The long sides of a drone's cargo box are open aluminium frames. This part closes one of them against rain while staff can still see the parcel. Measure from the middle of the openings' lower edge.

- Together the openings span ±316 mm and are 323 mm high. Upright posts, 12 mm wide, stand at 0 and ±160 mm.
- The frame's flat outer face runs from 24 mm below the datum to 351 mm above it, and ±334 mm sideways.
- Two rivet heads, 6.7 mm across, stand out at ±9 mm, 332 mm up.
- Nothing may stand out more than 2 mm from the frame, as the box slides past battery cages.
- Let some air in at mid-height, so the box does not mist up: at least 700 mm² in all.
- It carries no load, and weight counts. 400 a year.

Seeing through it, keeping rain off and weighing almost nothing leads to clear PET film, 0.25 mm thick. It is laser-cut flat and bonded to the outside of the frame.

One sheet, 648 x 357 mm, covers all four openings, so there are no joints over the posts. It laps the frame by 8 mm at the sides and foot and by 26 mm at the top, which keeps it on the flat face. The corners are rounded to 3 mm so that they are slower to lift.

Sixteen 8 mm holes let air through, 800 mm² in all. They stand in four columns at ±125 and ±250 mm, clear of the posts. Two more holes of 8 mm fit over the rivet heads, so the film lies flat there.

The part in OpenSCAD (millimetres):

```openscad
// Side film. y is the height above the ground; the middle of the openings' lower edge lies at (0, 74).

$fn = 96;
eps = 0.01;

Z_LOW = 455;
TUBE_H = 32;
FLOOR = Z_LOW - TUBE_H / 2;
SHEET = 1;
UNDER = FLOOR - SHEET;
PLATE_R = 3;
BOX_X = 336;
BOX_H = 379;
BOX_T = 1;
RAIL_H = 14;
RAIL_T = 2;
BOX_TOP = UNDER - RAIL_H + RAIL_T + BOX_T;
BOX_Z = BOX_TOP - BOX_H;
CORNER_POST = 20;
BOX_RAIL = 26;
FILM_T = 0.25;
FILM_LAP = 8;
FILM_HOLE = 8;
FILM_HOLE_X = [125, 250];
FILM_HOLE_Z = [200:40:320];
TOP_TIE_END = 397;
TOP_TIE_RIVETS = [[-9, 406], [9, 406]];

function both(values) = [for (v = values, s = [-1, 1]) s * v];

SIDE_WINDOW = [BOX_X - CORNER_POST, BOX_Z + BOX_RAIL, TOP_TIE_END];

module rounded_rectangle(size, r) {
    translate([r - size.x / 2, r])
        offset(r = r)
            square([size.x - 2 * r, size.y - 2 * r]);
}

module film(window, top_lap = FILM_LAP, hole_d = FILM_HOLE, spots = []) {
    half = window[0];
    low = window[1];
    high = window[2];
    difference() {
        translate([0, low - FILM_LAP, 0])
            linear_extrude(height = FILM_T)
                rounded_rectangle([2 * (half + FILM_LAP), high - low + FILM_LAP + top_lap], PLATE_R);
        for (p = spots)
            translate([p.x, p.y, -eps])
                cylinder(d = hole_d, h = FILM_T + 2 * eps);
    }
}

vents = [for (x = both(FILM_HOLE_X), z = FILM_HOLE_Z) [x, z]];

film(SIDE_WINDOW, BOX_RAIL, FILM_HOLE, concat(vents, TOP_TIE_RIVETS));
```
